When an electricity meter is pulled out, the jaws on the supply side stay live. This part caps one such jaw, warns the fitter, and guides the meter's blade back in.

Datum (mm): the jaw's middle, with z = 0 at its tips.

- The jaw is 14.2 wide in x and 19 long in y. Each tip is rolled over into an arch along y, open at both ends: 3 wide inside, axis at x = ±4.1, z = -3. With no blade in the jaw, each tip stands 0.3 nearer the middle.
- On one side a guide tab, 7 wide, stands with its near face at y = -12.1 and rises to z = -2.5.
- The blade is 19 x 2.4 and may arrive 2 off line in x.
- It must go on by hand without tools or screws, and stay on when a blade is drawn out.
- Flame-retardant and insulating.
- Yearly need: 18,000.

The guard is a small cap, injection moulded in red, flame-retardant polycarbonate, which is tough enough for snaps. It is 21 x 24 mm, as long as the guide tab allows, with 1.6 mm walls, and covers the jaw to 11.4 mm below its tips. It doesn't make the jaw safe to touch: in the open mouth live metal lies only about 2 mm below the cap's top, where a fingertip or a tool can reach it, and below the cap the jaw is bare. So the fitter still wears insulating gloves, and shuts a socket left empty with a blank plate under the sealing ring.

Its mouth is a funnel, 7.5 mm wide at the top with sides at 30°. A 2.4 mm blade can arrive 2.5 mm aside and still be led in. The funnel also cuts through the end walls near the top.

The open ends of the rolled tips are ready-made catches. Four barbs on the end walls reach 0.4 mm into them, and hold the cap when the blade drags on it. Four ribs inside stand 0.4 mm from the jaw's sides, or about 0.7 mm when it is empty, and centre the cap as it goes on. Then the barbs, with 0.15 mm of side play in the arches, hold it closer: a blade may still arrive 3.75 - 1.2 - 0.15 = 2.4 mm aside, and 2 is asked. Windows in the top lie over the barbs, so a plain two-part mould forms them without slides.

The part in build123d (millimetres):

```python
"""Jaw guard. Barbs on the end walls catch inside the jaw's rolled tips."""

from itertools import pairwise
from math import radians, tan
from build123d import *

MIDDLE, SIDES = [(0, 0)], (-1, 1)
WIDTH = 725
DRAFT, RIB_DRAFT, SHUT_OFF = 1, 0.5, 3  # degrees; the last in the windows over the barbs
LAND = 0.5
BLADE_W = 19
JAW_GAP = 2.2
JAW_T = 1.5
JAW_HALF = JAW_GAP / 2 + 4 * JAW_T
JAW_SHUT = 0.3
GUARD_W, GUARD_L, GUARD_H, GUARD_R, GUARD_EDGE, GUARD_WALL = 21, 24, 13, 4, 3, 1.6
FUNNEL, FUNNEL_Z, FUNNEL_ANGLE = (7.5, 26), -3, 30  # the guard's mouth takes a blade from 2.5 aside
GUARD_BARB_Z, GUARD_BARB_W, GUARD_BARB_L, GUARD_BARB, GUARD_WINDOW = -2.1, 1.8, 4.2, 0.4, (11, 2.2)
GUARD_RIB, GUARD_RIB_X, GUARD_RIB_Y, GUARD_RIB_L = (2.2, 1.2), JAW_HALF + 1.5, 4, 8
CUT = Mode.SUBTRACT


def pads(spots, w, h, r=0):
    """Rectangles about their middles."""
    with BuildSketch() as shape:
        with Locations(*spots):
            Rectangle(w, h)
        if r:
            fillet(shape.vertices(), r)
    return shape.sketch


def outline(*points):
    """A polygon that faces +Z whichever way its points run."""
    area = sum(a[0] * b[1] - b[0] * a[1] for a, b in pairwise([*points, points[0]]))
    with BuildSketch() as shape:
        Polygon(*(points if area > 0 else reversed(points)), align=None)
    return shape.sketch


def along_x(sketch, x0, x1, mode=Mode.ADD):
    """Extrudes a sketch drawn in (y, z)."""
    extrude(Plane.YZ.offset(x0) * sketch, amount=x1 - x0, dir=(1, 0, 0), mode=mode)


def along_y(sketch, y0, y1, mode=Mode.ADD):
    """Extrudes a sketch drawn in (x, z)."""
    extrude(Plane.XZ.offset(-y0) * sketch, amount=y1 - y0, dir=(0, 1, 0), mode=mode)


def along_z(sketch, z0, z1, mode=Mode.ADD, draft=0):
    """Extrudes a sketch drawn in (x, y); with draft it narrows from z0 to z1."""
    faces = [face if z1 > z0 else -face for face in (Plane.XY.offset(z0) * sketch).faces()]
    extrude(faces, amount=abs(z1 - z0), taper=draft, mode=mode)


def tapered(sketch, z0, z1, draft=DRAFT, r=0, root=0):
    """A moulded boss, or the room of a pocket: it narrows from its root fillet at z0 to z1, where its edge is rounded."""
    start = Plane.XY.offset(z0)
    with BuildPart() as form:
        extrude(start * sketch, amount=abs(z1 - z0), taper=draft)
        if r:
            fillet(form.edges().group_by(Axis.Z)[-1], r)
        if root:
            along_z(pads(MIDDLE, WIDTH, WIDTH), z0 - root, z0)
            fillet(form.edges().group_by(Axis.Z)[2].filter_by(lambda edge: edge.length < WIDTH / 2), root)
            split(bisect_by=start)
        if z1 < z0:
            mirror(about=start, mode=Mode.REPLACE)
    return form.part


def web(section, x, thickness, parting=0, draft=RIB_DRAFT):
    """A moulded web about x whose section is drawn in (y, z); it thins up and down from the parting."""
    box = section.bounding_box()
    side = [(thickness / 2 - abs(z - parting) * tan(radians(draft)), z) for z in (min(box.min.Y, parting) - 1, parting, max(box.max.Y, parting) + 1)]
    with BuildPart() as form:
        along_x(section, x - thickness, x + thickness)
        along_y(outline(*[(x + half, z) for half, z in side], *[(x - half, z) for half, z in reversed(side)]), box.min.X - 1, box.max.X + 1, Mode.INTERSECT)
    return form.part


def guard_shell(wall=0):
    """The guard's outside, or the room behind its wall; the jaw's tips touch z = 0."""
    return tapered(pads(MIDDLE, GUARD_W - 2 * wall, GUARD_L - 2 * wall, GUARD_R - wall), GUARD_WALL - GUARD_H, GUARD_WALL - wall, r=GUARD_EDGE - wall)


def guard_windows():
    """Over the barbs."""
    return tapered(pads([(0, j * BLADE_W / 2) for j in SIDES], *GUARD_WINDOW), GUARD_WALL, GUARD_BARB_Z, SHUT_OFF)


def guard_funnel():
    """Leads a blade in between the jaw's tips."""
    return tapered(pads(MIDDLE, *FUNNEL), GUARD_WALL, FUNNEL_Z, FUNNEL_ANGLE)


end, tip = (GUARD_L - GUARD_WALL) / 2, BLADE_W / 2 - GUARD_BARB
with BuildPart() as guard:
    add(guard_shell())
    add(guard_shell(GUARD_WALL), mode=CUT)
    add(tapered(pads([(i * GUARD_RIB_X, j * GUARD_RIB_Y) for i in SIDES for j in SIDES], *GUARD_RIB), 0, -GUARD_RIB_L, RIB_DRAFT))  # ribs that centre it
    for j in SIDES:
        barb = outline((j * end, GUARD_BARB_Z), (j * tip, GUARD_BARB_Z), (j * tip, GUARD_BARB_Z - LAND), (j * end, GUARD_BARB_Z - GUARD_BARB_L))
        add([web(barb, i * (JAW_HALF - 2 * JAW_T - JAW_SHUT / 2), GUARD_BARB_W, GUARD_BARB_Z, DRAFT) for i in SIDES])
    add([guard_funnel(), guard_windows()], mode=CUT)

result = guard.part
```
